After a motor change, a robot's forearm has to be turned back to its exact zero by hand. A 4 mm wide key is laid across a groove in the forearm and a matching mark on the fixed elbow. This part is that mark.

- Datum: midpoint between two M4 threads in a flat pad on the elbow. They stand 38 mm apart, square to the forearm's axis.
- The pad is 32 mm along the axis and 60 mm across it.
- The key comes in along the axis, on the line midway between the threads.
- A turning collar starts 21.5 mm from the thread line, toward the forearm. The key lies across it, and there it stands 2 mm above the pad.
- The key's underside is 94 mm from the turning axis.
- The mark must be settable by about 0.1° when the arm is calibrated.
- It sees hand force only, in spatter and dust.
- 1,000 a year.

I make the mark a loose plate, so that it can be set once the arm's true zero is known. It is 28 × 56 mm, which stays on the pad and 7.5 mm clear of the collar.

A 4.1 mm slot, open toward the forearm and 22 mm long, guides the key. Laser cutting holds about ±0.1 mm, so with a slot drawn no wider than the key, many plates would not let the key in. At 4.1 mm the key has at most 0.2 mm of play, which is 0.06° either way. The two screw holes are 4.5 mm for M4. That lets the plate shift 0.25 mm either way, and at a radius of 94 mm this is 0.15°.

The sheet is 4 mm stainless steel, cut by laser and tumbled. It needs no paint, which would narrow the slot and chip where the key slides in. A 2 mm plate would end level with the top of the collar, so a straight key laid across the collar would pass over the slot and not be guided at all. At 4 mm the key reaches 2 mm into the slot. I ask the assembly's designer for M4 × 10 screws in place of M4 × 8, which keeps 6 mm of thread in the pad.

The model, in build123d:

```python
"""Axis 4 zero plate."""

import math
from dataclasses import dataclass
from build123d import *

@dataclass(frozen=True)
class Holes:
    """Round features made from one side, such as "+Z". Spots are in the other two axes; mouth and floor lie along the side's axis."""

    name: str
    how: str  # drill, tap, ream, spot (flat floor), mill or fit (finished to size)
    side: str
    spots: list
    d: float
    mouth: float
    floor: float
    through: bool = False
    lead: float = 0  # chamfer at the mouth
    island: float = 0  # diameter of a spigot left standing


@dataclass(frozen=True)
class Flat:
    """A face milled to level between two corners, out of the stock that stands above it."""

    name: str
    side: str
    low: tuple
    high: tuple
    level: float
    stock: float = 6
    corner: float = 0


def ring(circle, count, start=0, centre=(0, 0)):
    """Spots evenly spaced on a bolt circle."""
    return [polar(circle / 2, start + 360 * k / count, centre) for k in range(count)]


def polar(radius, angle, centre=(0, 0)):
    return centre[0] + radius * math.cos(math.radians(angle)), centre[1] + radius * math.sin(math.radians(angle))


ZERO_KEY = 4  # width of the key that is laid across the forearm's groove and this plate's slot
ELBOW_OFFSET = 200
ZERO_4 = (228, ELBOW_OFFSET)
ZERO_4_FACE = Flat("zero pad", "-Y", (205, 165), (250, 235), -92)
ZERO_4_TAPS = Holes("zero plate threads", "tap", "-Y", ring(38, 2, 90, ZERO_4), 4, ZERO_4_FACE.level, ZERO_4_FACE.level + 8)
ZERO_PLATE, ZERO_PLATE_THICK = (28, 56), 4  # stands 2 above the collar that the key lies on

with BuildPart() as part:
    with BuildSketch():
        RectangleRounded(*ZERO_PLATE, 2)
        with Locations(*[(x - ZERO_4[0], z - ZERO_4[1]) for x, z in ZERO_4_TAPS.spots]):
            Circle(4.5 / 2, mode=Mode.SUBTRACT)
        with Locations((ZERO_PLATE[0] / 2, 0)):
            SlotOverall(44, ZERO_KEY + 0.1, mode=Mode.SUBTRACT)  # takes the zeroing key, even if the laser cuts it 0.1 narrow
    extrude(amount=ZERO_PLATE_THICK)

result = part.part
```
